The camera head's worm wheels slip when someone forces the head. In each, a disc spring presses with 3,100 N toward the wheel's bronze web, whose flat side is open from 45 to 64 diameter. Design the piece between the spring and the web.

The spring is 45.4 x 62, and its outer edge does the pressing. Behind it sits a nut on the hub's thread. When the wheel slips, it must not drag the spring and turn that nut loose. The hub is 45 across there and has a slot along it, 6 wide and 2 deep.

Take friction as 0.12 at a mean radius of 27. There are 6 mm along the hub for this piece and the spring, which is 2.2 high as fitted. The parts run shut in, near grease. Two a robot, so 200 a year.

The spring touches only along its outer edge, which would dig into bronze. A flat 3 mm ring spreads the 3,100 N over about 1,400 mm², or 2.2 MPa. With 62 outside it matches the spring and clears the web's recess by 1 all round; 45.4 inside slides on the hub.

A slipping wheel drags this ring with 0.12 x 3,100 x 27 = 10 N m. A tongue on the inside, 5.6 wide, reaches into the hub's slot and passes that on as about 460 N, so the spring and the nut see no turning. Sheared over 5.6 x 3 mm, the tongue carries 27 MPa. It stops 0.3 above the slot's floor, so the hub's diameter alone centres the ring.

Ring and tongue are one outline, laser cut from 304 sheet. Tumbling takes off the burrs that would score the bronze.

The part in build123d (millimetres):

```python
"""Pressure ring."""

from build123d import *

CLUTCH_SEAT_D = 45
CLUTCH_D = 62
PRESSURE_RING_T = 3
TONGUE = (6, 2)


def outline(points):
    """A sketch through (x, y) or (x, y, corner radius)."""
    with BuildSketch() as sketch:
        Polygon(*[p[:2] for p in points], align=None)
        for x, y, radius in (p for p in points if len(p) > 2):
            fillet(sketch.vertices().sort_by_distance((x, y, 0))[0], radius)
    return sketch.sketch


def rectangle(x0, x1, y0, y1, radius=None):
    return outline([(x, y, radius) if radius else (x, y) for x, y in ((x0, y0), (x1, y0), (x1, y1), (x0, y1))])


def spin(profile, mode=Mode.ADD):
    """Revolves (radius, z) points about z."""
    revolve(Plane.XZ * outline(profile), Axis.Z, mode=mode)


def rod(d, z0, z1, bore=0, mode=Mode.ADD):
    spin([(bore / 2, z0), (d / 2, z0), (d / 2, z1), (bore / 2, z1)], mode)


r, half = CLUTCH_SEAT_D / 2, TONGUE[0] / 2 - 0.2
with BuildPart() as part:
    rod(CLUTCH_D, 0, PRESSURE_RING_T, CLUTCH_SEAT_D + 0.4)
    extrude(rectangle(-half, half, r - TONGUE[1] + 0.3, r + 2), PRESSURE_RING_T)

result = part.part
```
